Two halves of a drone's engine cover butt together along the top. Something must back that seam from inside and guide the second half into line as it closes.

- Cover halves: 1.5 mm polycarbonate, bonded edge to edge at x 0. The seam runs aft from y 193 to 865 (y from the spinner's tip).
- Inner surface at the seam, above the thrust line: 75 mm at y 195, 116 at y 212, 149 at y 246, 173 at y 310, 185 at y 410, 191 at y 600, 205 at y 800. It is also arched across.
- Insulating mats inside the cover begin 16 mm to each side of the seam.
- The aircraft's body begins at y 702; stay ahead of it. From there aft the cover laps over the body, with 0.1 mm between them.
- Loads: air pressure and handling when the cover is taken off.
- Warm engine bay, vibration, some petrol vapour.
- 60 a year.

A butt seam in 1.5 mm sheet has almost no glue area, so this strap supplies it: 24 mm wide, 12 mm on each half. That leaves 4 mm to the insulating mats on both sides.

The seam climbs steeply behind the spinner and then flattens, with an arch across it. A flat strip would have to be forced into that double curve and would pull on the glue. Sintered PA12 comes out in the right shape, with no mould to pay for at 60 a year.

Its outer face follows the cover with 0.1 mm left for glue. At 1.1 mm thick it stays light and gives a little as the halves close. It runs from y 195 to 695. The cover is so steep at y 195 that the strap's front end runs out in a feather edge: sand it blunt before bonding. It is bonded to one half first; the free 12 mm is then the lip on which the other half lands.

The strap backs all the seam it can reach. If it ran only from y 215 to 575, 127 mm of seam ahead of the body would have edge glue alone. So would the front, where the seam climbs about 65 mm along the slope before y 215. Its rear end at y 695 still clears the body by 7 mm, and its front end at y 195 leaves only 15 mm of seam bare at the cover's front edge. Aft of y 695 no strap fits under the cover, so the last 170 mm of seam stay weak: with the cover off, don't lift it by its rear edge or spread it there.

The model, in CadQuery:

```python
"""Upper cowl strap."""

import math
import cadquery as cq

GLUE = 0.1
HULL = [  # y, half width, belly, spine, widest line, fullness above and below it
    (192, 44, -44, 44, 0, 2.0, 2.0),
    (196, 84, -60, 80, 0, 2.3, 2.0),
    (212, 134, -80, 116, 0, 2.8, 2.1),
    (246, 184, -101, 149, 0, 3.1, 2.2),
    (310, 212, -126, 173, 0, 3.3, 2.4),
    (410, 218, -141, 185, 0, 3.3, 2.6),
    (600, 212, -165, 191, 0, 3.2, 2.9),
    (800, 212, -188, 205, 0, 3.2, 3.0),
    (1000, 207, -205, 226, 20, 3.5, 3.0),
    (1200, 194, -201, 218, 40, 3.7, 3.1),
    (1400, 174, -175, 188, 40, 3.3, 3.0),
    (1700, 126, -140, 128, 10, 2.6, 2.6),
    (2000, 82, -134, 84, -10, 2.3, 2.3),
    (2250, 50, -143, 62, -20, 2.3, 2.3),
    (2450, 24, -156, 55, -25, 2.4, 2.4),
    (2560, 9, -162, 55, -25, 2.4, 2.4),
    (2700, 7, -166, 55, -25, 2.4, 2.4),
]
COWL_SPAN = (193, 890, 40)
COWL_GAP = 0.1
DRAFT = 1.5  # of both halves, from the centre seam
COWL_STRAP = (195, 695)  # from y, to y: it ends 7 ahead of the body
SEAM_STRAP = (24, 1.1)


def tan(angle):
    return math.tan(math.radians(angle))


def ease(t):
    t = min(max(t, 0), 1)
    return t * t * (3 - 2 * t)


def place(values, value):
    """The index of the last of the rising values that is not above this one."""
    return sum(v <= value for v in values) - 1


def running(steps):
    """The distance covered before each step and after the last."""
    run = [0]
    for step in steps:
        run.append(run[-1] + step)
    return run


def between(table, y):
    """The row of a table at y, on curves that pass through its rows and never overshoot them."""
    k = min(max(place([row[0] for row in table], y), 0), len(table) - 2)
    rate = lambda i: [(b - a) / (table[i + 1][0] - table[i][0]) for a, b in zip(table[i], table[i + 1])]
    slope = lambda i: rate(min(i, len(table) - 2)) if i in (0, len(table) - 1) else [2 * p * q / (p + q) if p * q > 0 else 0 for p, q in zip(rate(i - 1), rate(i))]
    h = table[k + 1][0] - table[k][0]
    t = (y - table[k][0]) / h
    return [(1 + 2 * t) * (1 - t) ** 2 * a + t * (1 - t) ** 2 * h * p + t * t * (3 - 2 * t) * b + t * t * (t - 1) * h * q for a, b, p, q in zip(table[k], table[k + 1], slope(k), slope(k + 1))][1:]


def section_at(y, steps=400):
    """The left half of the fuselage at y, from belly to spine, as points x + z i."""
    half, belly, spine, mid, above, below = between(HULL, y)
    points = []
    for k in range(steps + 1):
        z = belly + (spine - belly) * ease((1 - math.cos(k * math.pi / steps)) / 2)
        if z > mid:
            swell = max(1 - ((z - mid) / (spine - mid)) ** above, 0) ** (1 / above)
        else:
            swell = max(1 - ((mid - z) / (mid - belly)) ** below, 0) ** (1 / below)
        x = half * swell if 0 < k < steps else 0
        points.append(complex(x, z - tan(DRAFT) * x * (2 * z - spine - belly) / (spine - belly)))
    return points


def outline(y, count=28):
    """A few points of that section, closer together where it curves."""
    fine = section_at(y)
    steps = [b - a for a, b in zip(fine, fine[1:])]
    last = len(steps) - 1
    ratios = [steps[min(k + 1, last)] / steps[max(k - 1, 0)] for k in range(last + 1)]
    turns = [abs(math.atan2(ratio.imag, ratio.real)) / 2 for ratio in ratios]
    run = running(abs(step) * (0.003 + turn / abs(step)) ** 0.4 for step, turn in zip(steps, turns))
    spots = [(place(run, s := run[-1] * k / count), s) for k in range(1, count)]
    picked = [(0, 0), *((k, (s - run[k]) / (run[k + 1] - run[k])) for k, s in spots), (last, 1)]
    return [cq.Vector((p := fine[k] + steps[k] * t).real, y, p.imag) for k, t in picked]


def normals(y):
    row = outline(y)
    wide = [cq.Vector(-row[1].x, y, row[1].z), *row, cq.Vector(-row[-2].x, y, row[-2].z)]
    return [(b - a).cross(after - before).normalized() for a, b, before, after in zip(outline(y - 1), outline(y + 1), wide, wide[2:])]


def skin_row(y, out):
    """The section moved outward, square to the skin."""
    return [p + n * out for p, n in zip(outline(y), normals(y))]


def flat_row(y, out):
    """The same in the plane of the section."""
    return [p + cq.Vector(n.x, 0, n.z) * (out / max(n.x**2 + n.z**2, 0.1)) for p, n in zip(outline(y), normals(y))]


def stations(first, last, count):
    """Where the sections of a loft lie: at even steps along the outline, or it would bulge."""
    ys = [first + (last - first) * (k / 600) ** 2 for k in range(601)]
    size = [(y, between(HULL, y)[0] * 1.5) for y in ys]
    run = running(math.dist(a, b) for a, b in zip(size, size[1:]))
    spots = [(min(place(run, s := run[-1] * k / count), 599), s) for k in range(count + 1)]
    return [round(ys[k] + (ys[k + 1] - ys[k]) * (s - run[k]) / (run[k + 1] - run[k]), 2) for k, s in spots]


def arch(points, side=1):
    ways = [cq.Vector(way * side, 0, tan(DRAFT)).normalized() * (b - a).Length for way, (a, b) in ((1, points[:2]), (-1, points[-2:]))]
    return cq.Edge.makeSpline([cq.Vector(p.x * side, p.y, p.z) for p in points], tangents=ways, parameters=list(range(len(points))), scale=False)


def hull_rows(span, out):
    ys = stations(*span)
    return [flat_row(y, out) if y in (ys[0], ys[-1]) else skin_row(y, out) for y in ys]


def hull(span, out):
    """The whole body inside a surface that lies so far outside the fuselage's."""
    return cq.Solid.makeLoft([cq.Wire.assembleEdges([arch(row), arch(row, -1)]) for row in hull_rows(span, out)])


width, thickness = SEAM_STRAP
start, end = COWL_STRAP

result = (
    cq.Workplane("XY", origin=(0, start, 0))
    .box(width, end - start, 400, centered=(True, False, False))
    .intersect(cq.Workplane(obj=hull(COWL_SPAN, COWL_GAP - GLUE)))
    .cut(cq.Workplane(obj=hull(COWL_SPAN, COWL_GAP - GLUE - thickness)))
)
```
